Beside the operator's end of a cutting table, hand tools and a 220 × 420 mm box of consumables, 300 N in all, need somewhere to stand without being shaken off sideways. Two upright steel brackets, each 5 mm thick with a level top edge 223 mm long, stand parallel with 337 mm between their facing sides and will carry it; a moving part of the machine passes 324 mm above those edges, and the tools are up to 300 mm high. Sixty are needed a year, for a shop with grinding dust and sparks.

A shallow tray does this: 3 mm mild steel, laser cut, with two folds. It is 252 mm wide and 476 mm long, so the consumables box fits between the lips with room to spare, and it overhangs each bracket by about 65 mm.

The 38 mm lips along both long sides keep tools from sliding off and also do the stiffening. With 300 N midway between the brackets, a flat 3 mm plate would sag about 2 mm; with the lips the tray as a whole sags under 0.02 mm, at a stress of about 10 MPa. The floor still dishes between the lips: with all 300 N on a spot 40 mm across in its middle, by about 0.5 mm and at about 55 MPa, a quarter of the steel's yield of 235 MPa. The ends stay open, so dust can be swept out and no corners need welding. The price is that a round tool can roll off an end. The floor is welded to the brackets' top edges and coated with them. At 3 mm thick it leaves 321 mm under the moving part, 21 mm more than the tallest tools.

The model, in FreeCAD:

```python
"""Shelf."""

import FreeCAD as App
import Part
from FreeCAD import Vector

SHEET_T = 3
SHELF_W = 252
SHELF_L = 476
SHELF_LIP = 38


def bend(shape, z, r):
    """Round the two lengthwise edges at height z."""
    edges = [e for e in shape.Edges
             if abs(e.Length - SHELF_L) < 1e-4 and abs(e.CenterOfMass.z - z) < 1e-4]
    return shape.makeFillet(r, edges)


def channel(width, lip, t, length):
    """Sheet channel along y, open at the top, with an inside bend radius of t."""
    w, y = width / 2, -length / 2
    points = [
        Vector(-w, y, lip),
        Vector(-w, y, 0),
        Vector(w, y, 0),
        Vector(w, y, lip),
        Vector(w - t, y, lip),
        Vector(w - t, y, t),
        Vector(-w + t, y, t),
        Vector(-w + t, y, lip),
    ]
    profile = Part.Face(Part.makePolygon(points + points[:1]))
    body = profile.extrude(Vector(0, length, 0))
    body = bend(body, 0, 2 * t)
    return bend(body, t, t)


shelf = channel(SHELF_W, SHELF_LIP, SHEET_T, SHELF_L)

result = shelf
Part.show(result)
```
